- This part carries the relief valve of a sealed lead-acid cell and screws into the lid's neck.
- Datum: top face of the neck, z = 0.
- Neck: M27 x 3 thread from z = -5 to -17.5. A recess 34 mm across and 2 mm deep takes an O-ring, 27 x 2.5 mm, which this part squeezes.
- Valve cap: EPDM, modulus 2.3 MPa, 21 mm bore, 1.5 mm wall, 13 mm skirt, 2 mm crown. It stretches over a seat on this part, lifts 0.7 mm, and its skirt swings out to release gas.
- Opening pressure: 10 to 25 kPa; it must close again above outside pressure.
- Flame disc: porous, 35 mm across, underside at z = 20. All gas must pass through it.
- Cover: glued on, 36.3 mm bore, 40 mm outside, lower edge at z = 12. Gas from above the disc must get down to that edge and out.
- Acid mist, -20 to 55 °C; flame-retardant.
- 30,000 a year.

The seat's diameter sets the opening pressure. At 22 mm it stretches the cap by 5.3% including draft, and the grip is 2.3 x 0.053 x 1.5 / 11.25 = 0.016 MPa, or 16 kPa. That lies inside the 10 to 25 kPa band.

The body is injection moulded in flame-retardant ABS, and its coarse thread unscrews from the tool.

- **Seat.** The gripping band has only 0.5° of draft, because 0.1 mm on its diameter moves the pressure by about 1.5 kPa. Above it a 10° cone narrows to 19.5 mm, so the cap starts on without stretching. The top is at z = 17.3, which leaves the cap its 0.7 mm of lift.
- **Chamber.** At 30.5 mm across it leaves more than 2 mm round the skirt to swing out.
- **Rim.** It carries the disc. Four flutes down its outside lead gas to the cover's edge. They stop 1.4 mm short of the chamber, so the rim still closes under the disc.
- **Shoulder.** It seats on the neck and squeezes the O-ring from 2.5 to 2 mm, or 20%.

CAD program (CadQuery, mm):

```python
"""Valve body. Its shoulder seats on the neck at z = 0."""

from math import radians, tan
import cadquery as cq

DRAFT, SKIRT_DRAFT, EDGE, ROOT_R = 1, 0.5, 0.5, 0.8
VALVE_D = 40
BODY_H = 11.5
PLUG_D, PLUG_PITCH, PLUG_L, PLUG_BORE = 27, 3, 17, 20  # M27 x 3 vent plug thread
DECK_T = 2.5
CHAMBER_D = 30.5
RIM_D = 36
RIM_TOP = 20
FLUTE_D, FLUTES = 2, 4  # they lead the gas down to the seam under the cover
SEAT_D, SEAT_BORE, SEAT_LEAD, SEAT_ANGLE = 22, 16, 7, 10
CROWN_T = 2
LIFT = 0.7
SEAT_TOP = RIM_TOP - LIFT - CROWN_T


def drum(d, z, h, draft=DRAFT):
    """A round boss or hole, d across at height z, that narrows by its draft over h (down if negative)."""
    end_r = d / 2 - abs(h) * tan(radians(draft))
    return cq.Solid.makeCone(
        d / 2, end_r, abs(h), cq.Vector(0, 0, z), cq.Vector(0, 0, -1 if h < 0 else 1)
    )


def rims(part, *places):
    """The round edges that are about d across at height z, for each (d, z)."""
    return part.edges("%CIRCLE").filter(
        lambda edge: any(
            abs(edge.Center().z - z) < 0.01 and abs(2 * edge.radius() - d) < 0.9
            for d, z in places
        )
    )


body = (
    cq.Workplane(obj=drum(VALVE_D, 0, BODY_H))
    .union(cq.Workplane(obj=drum(RIM_D, BODY_H, RIM_TOP - BODY_H)))
    .union(cq.Workplane("XY").circle(PLUG_D / 2).extrude(-PLUG_L))
    .cut(cq.Workplane(obj=drum(CHAMBER_D, DECK_T, RIM_TOP, -DRAFT)))
    .union(
        cq.Workplane(
            obj=drum(SEAT_D, SEAT_TOP - SEAT_LEAD, DECK_T + SEAT_LEAD - SEAT_TOP, -SKIRT_DRAFT)
        )
    )
    .union(cq.Workplane(obj=drum(SEAT_D, SEAT_TOP - SEAT_LEAD, SEAT_LEAD, SEAT_ANGLE)))
    .cut(cq.Workplane(obj=drum(PLUG_BORE, -PLUG_L, PLUG_L)))
    .cut(cq.Workplane(obj=drum(SEAT_BORE, SEAT_TOP, -SEAT_TOP)))
)
body = rims(body, (CHAMBER_D, DECK_T), (PLUG_BORE, 0)).fillet(ROOT_R)
body = rims(body, (PLUG_D, -PLUG_L)).chamfer(PLUG_PITCH / 2)
body = rims(body, (VALVE_D, BODY_H), (RIM_D, RIM_TOP)).chamfer(EDGE)

flute = drum(FLUTE_D, RIM_TOP, BODY_H - RIM_TOP)
flutes = (
    cq.Workplane("XY")
    .polarArray(RIM_D / 2, 45, 360, FLUTES)
    .eachpoint(lambda loc: flute.moved(loc))
)

result = body.cut(flutes)
```
